At the nose of our helium airship, 24 fabric panels end in a circle 90 mm from the hull's axis. Under them lies a round fabric cap that reaches 15 mm further out. The nose is a sphere of 230 mm radius there.

Design the piece that covers this circular joint from outside and stops gas creeping out between the panel ends. Twelve lengthwise seam strips start 98 mm from the axis, and your piece should meet their ends without lying over them.

Inside pressure is 150 Pa. The surface is handled when the ship is moored, so no edge should lift. One per ship, five a year.

This joint is a closed circle on a sphere, so I make the cover a closed ring as well. A strip cut flat to a cone would fit nearly as well, but it would need a joint across it, and that joint would be a new leak path. So coated fabric of 0.25 mm is stretched over a dome of 230 mm radius and trimmed to a ring.

The outer edge is 98 mm from the axis, where the seam strips begin. The inner edge is at 82 mm, so the panel ends at 90 mm lie under the middle, with a band of weld to each side.

Strength doesn't decide anything here. The skin tension at the nose is 150 × 0.23 / 2 = 17 N/m. The ring is about 17 mm wide along the slope, and has no holes or tabs that could start a peel.

CAD program (build123d, mm):

```python
"""Nose tape. The ring that seals the nose cap's seam."""

from math import cos, radians, sin, sqrt
from build123d import *

HULL_ARCS = [(230, 60), (390, 40), (860, 25), (2200, 13), (5600, 0),  # tangent arcs: radius, slope at the end
             (10000, -7), (14000, -11), (4300, -20), (300, -45)]
CLOTH = 0.25
TAPE_W = 16
CAP_R = 90


def hull_arcs(profile):
    """Each arc of the meridian as centre x, centre r, radius, first slope, last slope. The last arc closes the tail."""
    x, r, first, arcs = 0, 0, 90, []
    for radius, last in [*profile, (None, -90)]:
        a, b = radians(first), radians(last)
        radius = radius or r / cos(a)
        cx, cr = x + radius * sin(a), r - radius * cos(a)
        arcs.append((cx, cr, radius, first, last))
        x, r, first = cx - radius * sin(b), cr + radius * cos(b), last
    return tuple(arcs)


ARCS = hull_arcs(HULL_ARCS)
NOSE_R, TAIL_R = ARCS[0][2], ARCS[-1][2]
LENGTH = ARCS[-1][0] + TAIL_R


def end_stations(r):
    """The two stations at which the hull has this small radius."""
    return NOSE_R - sqrt(NOSE_R**2 - r**2), LENGTH - TAIL_R + sqrt(TAIL_R**2 - r**2)


NOSE_TAPE_ENDS = end_stations(CAP_R - TAPE_W / 2)[0], end_stations(CAP_R + TAPE_W / 2)[0]
radius = NOSE_R
inner = 0
outer = CLOTH
z0 = -NOSE_TAPE_ENDS[1]
z1 = -NOSE_TAPE_ENDS[0]

with BuildPart() as shell:
    with BuildSketch(Plane.XZ):
        with Locations((0, -radius)):
            Circle(radius + outer)
            if inner is not None:
                Circle(radius + inner, mode=Mode.SUBTRACT)
        with Locations((0, z0)):
            Rectangle(2 * radius, z1 - z0, align=Align.MIN, mode=Mode.INTERSECT)
    revolve(axis=Axis.Z)

result = shell.part
```
